The mirror of a tractor simulator's cab hangs out ahead of the door, and this part carries it. Datum is a point on the cab's flat side wall. Around it the steel is free for 65 mm rearward, 250 mm upward, and 33 mm forward to an edge that leans back 7.5°. The bought mirror head weighs 0.63 kg and clamps on a round 12 mm bar. Its socket, 40 mm deep, opens upward; the mouth lies 158 mm ahead of the datum, 240 mm out from the wall and 10 mm above. Reckon with 25 N on the mirror when the cab jolts. Both sides of the cab have one, so ten are made a year.

The socket fixes the bar at 12 mm, so I check whether the same bar can be the whole arm. It reaches 282 mm: 25 N × 0.282 m = 7 N m, and 170 mm³ of section modulus gives 41 MPa. S235 rod does it, with no joint between arm and socket.

The rod rises 124 mm along the wall, runs out level, and drops 154 mm into the head. The first leg leaves 100 mm of straight rod against the wall for a long weld, which spreads the pull over thin sheet. The last leg ends 40 mm below the socket's mouth, at its full depth, so the head cannot slide up from there. Above the mouth 90 mm of rod is straight: to set the head higher, by up to that much, the rod's end is first cut shorter by the same amount.

Both bends have a 24 mm radius and lie in one plane, so one bender setting serves, and the arm turns round to fit the other side.

The model, in CadQuery:

```python
"""Mirror arm.

The origin is the centre of the rod's end at the wall, 6 mm out from the datum.
z points up, and x runs level toward the mirror, 56 degrees outward from straight ahead.
"""

import math
import cadquery as cq

CAB_Y = 560
MIRROR_FOOT, MIRROR_AT, MIRROR_ARM_Z, MIRROR_TOP, MIRROR_ROD = (-850, 2000), (-1008, 800), 2124, 2010, 12

MIRROR_RUN = (MIRROR_AT[0] - MIRROR_FOOT[0], MIRROR_AT[1] - CAB_Y - MIRROR_ROD / 2)
MIRROR_BEND = 24


def mirror_arm_path():
    reach, top = round(math.hypot(*MIRROR_RUN)), MIRROR_ARM_Z - MIRROR_FOOT[1]
    return (
        cq.Workplane("XZ")
        .moveTo(0, 0)
        .lineTo(0, top - MIRROR_BEND)
        .tangentArcPoint((MIRROR_BEND, top), relative=False)
        .lineTo(reach - MIRROR_BEND, top)
        .tangentArcPoint((reach, top - MIRROR_BEND), relative=False)
        .lineTo(reach, MIRROR_TOP - 40 - MIRROR_FOOT[1])
    )


def make_mirror_arm():
    return cq.Workplane("XY").circle(MIRROR_ROD / 2).sweep(mirror_arm_path())


result = make_mirror_arm()
```
